A track roller of a 3 kg vehicle turns on two ball bearings of 3 x 7 x 3 mm, pressed into its ends so that their inner faces are 10 mm apart. Design the fixed axle that carries their inner rings. It stands between two side plates 17 mm apart, centred on the roller, and an M1.6 bolt passes through all of it and pulls the plates together. The bearings must not be squeezed by that bolt, and a mechanic must be able to slide them off the axle by hand. One roller may carry 30 N for a moment. The place is wet and sandy. Each vehicle has twelve, so 2,400 are made a year.

The bolt's clamping force should pass from plate to plate without touching the bearings. So the part is a sleeve exactly 17 mm long, bored 1.8 mm for the bolt, and the plates close on its ends.

Both journals are 2.98 mm, which leaves 0.02 mm in the bearings: they slide on by hand. Their wall is 0.59 mm. A collar of 4 mm stands between the bearings and keeps the roller central. It is 9.9 mm long against the 10 mm between the inner faces, so there is 0.05 mm of play at each side and no preload.

I turn it from stainless 304 tube, which saves most of the drilling at this number and doesn't rust into the bearings. The ends are chamfered 0.3 mm long to find the rings.

CAD program (build123d, mm):

```python
"""Axle sleeve."""

from math import acos, sin, tan
from build123d import *

M16 = 1.6
M2 = 2
M25 = 2.5
M3 = 3
CLEAR = {M16: 1.8, M2: 2.2, M25: 2.7, M3: 3.2}
LEAD_IN = 0.3
ROLLER_W = 16
CHEEK_GAP = 17
SMALL_BEARING = (3, 7, 3)
SLEEVE_D, SLEEVE_COLLAR, BEARING_END_PLAY = SMALL_BEARING[0] - 0.02, 4, 0.05


def rounded(before, corner, after):
    """The corner itself, or start, middle and end of the arc that rounds it."""
    point = Vector(corner[:2])
    if len(corner) == 2:
        return [point]
    back, on = (Vector(before[:2]) - point).normalized(), (Vector(after[:2]) - point).normalized()
    half, radius = acos(back.dot(on)) / 2, corner[2]
    return [point + back * (radius / tan(half)), point + (back + on).normalized() * (radius / sin(half) - radius), point + on * (radius / tan(half))]


class Outline(BaseSketchObject):
    """A polygon through (u, v), or (u, v, radius) where the corner is rounded."""

    def __init__(self, points, mode=Mode.ADD):
        turning = sum(a[0] * b[1] - a[1] * b[0] for a, b in zip(points, [*points[1:], points[0]]))
        ring = list(points if turning > 0 else points[::-1])
        corners = [rounded(a, b, c) for a, b, c in zip(ring[-1:] + ring, ring, ring[1:] + ring[:1])]
        edges = []
        for corner, following in zip(corners, corners[1:] + corners[:1]):
            if len(corner) > 1:
                edges.append(Edge.make_three_point_arc(*corner))
            if (following[0] - corner[-1]).length > 1e-6:
                edges.append(Edge.make_line(corner[-1], following[0]))
        super().__init__(Face(Wire(edges)), mode=mode)


def turned(profile):
    """A round piece about z from its half section, as (diameter, z) or (diameter, z, radius)."""
    with BuildPart() as part:
        with BuildSketch(Plane.XZ):
            Outline([(d / 2, *rest) for d, *rest in profile])
        revolve(axis=Axis.Z)
    return part.part


length = CHEEK_GAP
hub = ROLLER_W

end, collar = length / 2, hub / 2 - SMALL_BEARING[2] - BEARING_END_PLAY
half = [(SLEEVE_COLLAR, collar), (SLEEVE_D, collar), (SLEEVE_D, end - LEAD_IN), (SLEEVE_D - LEAD_IN, end), (CLEAR[M16], end)]

result = turned(half + [(d, -z) for d, z in half[::-1]])
```
